A conveyor's short stand must stay upright while the frame above it slopes at any angle from 0 to 35 degrees, and one of these parts on each side joins the two, 400 a year. On the stand, a flat steel face 250 mm from the conveyor's centre line has an M8 thread at the pivot and another 66 mm from it, 35 degrees uphill from straight down. The frame's foot lies 60 mm from the pivot, square to the belt, with two M6 threads 30 mm apart along the belt, 160 mm from the centre line, and the fitter needs some shift there; each side carries up to 700 N.

The foot lies 90 inboard of the stand's face, so the part is an angle: an upright plate against the stand and a flange reaching in under the foot. It is laser cut from 5 mm mild steel, bent once and powder coated.

The upright has a 9 hole at the pivot and a 9 wide arc slot at radius 66 for the locking screw. The slot sweeps 35 degrees each way. One half covers the range asked for; the other half lets the same piece serve both sides of the stand.

The flange is 100 wide. At the bend, 700 N × 90 / (100 × 5² / 6) gives 151 MPa, under the steel's 235.

A slot in the flange, 58 between end centres, takes both M6 screws and lets the foot shift 14 each way.

The part in CadQuery (millimetres):

```python
"""Stand head. The origin is the pivot, on the upright's outer face; x points up to the frame's foot, z in to the conveyor's centre line."""

import math

import cadquery as cq

ANGLE = 35
PLATE = 5
CLEAR = {5: 5.5, 6: 6.6, 8: 9}
LEG = 56
MOUNT_Y = 160
MOUNT_PITCH = 30
TILT_UP, TILT_DOWN, TILT_W, TILT_R, PIVOT_OFF = 60, 84, 100, 66, 14
SHORT_Y = 212
LEG_PLATE_T = 10
HEAD_Y = SHORT_Y + LEG / 2 + LEG_PLATE_T + PLATE


def arc_slot(r, half_angle, width, depth):
    """A slot along an arc about the origin, centred on -x."""
    c, s = math.cos(math.radians(half_angle)), math.sin(math.radians(half_angle))
    inner, outer = r - width / 2, r + width / 2
    return (
        cq.Workplane("XY")
        .moveTo(-outer * c, outer * s)
        .threePointArc((-outer, 0), (-outer * c, -outer * s))
        .tangentArcPoint((-inner * c, -inner * s), relative=False)
        .threePointArc((-inner, 0), (-inner * c, inner * s))
        .tangentArcPoint((-outer * c, outer * s), relative=False)
        .close()
        .extrude(depth)
    )


def bent(t, x1, leg, width):
    """A sheet on z = 0 whose far end stands up, at an inner radius of one thickness."""
    return (
        cq.Workplane("XZ")
        .polyline([(0, 0), (x1, 0), (x1, leg), (x1 - t, leg), (x1 - t, t), (0, t)])
        .close()
        .extrude(width / 2, both=True)
        .edges(cq.selectors.NearestToPointSelector((x1 - t, 0, t)))
        .fillet(t)
        .edges(cq.selectors.NearestToPointSelector((x1, 0, 0)))
        .fillet(2 * t)
    )


width = TILT_W
flange = HEAD_Y - MOUNT_Y

corner_x = -math.sqrt(TILT_DOWN**2 - (TILT_W / 2) ** 2)
plate = (
    cq.Workplane("XY")
    .moveTo(TILT_UP - 30, -width / 2)
    .lineTo(TILT_UP - 30, width / 2)
    .lineTo(corner_x, TILT_W / 2)
    .threePointArc((-TILT_DOWN, 0), (corner_x, -TILT_W / 2))
    .close()
    .extrude(PLATE)
    .edges("|Z")
    .edges("<X")
    .fillet(12)
)

pivot = cq.Workplane("XY").circle(CLEAR[8] / 2).extrude(PLATE)

mount_slot = (
    cq.Workplane("YZ", origin=(TILT_UP, 0, flange))
    .slot2D(MOUNT_PITCH + 2 * PIVOT_OFF + CLEAR[6], CLEAR[6])
    .extrude(-PLATE)
)

result = (
    bent(PLATE, TILT_UP, flange + 20, width)
    .union(plate)
    .cut(arc_slot(TILT_R, ANGLE, CLEAR[8], PLATE))
    .cut(pivot)
    .cut(mount_slot)
)
```
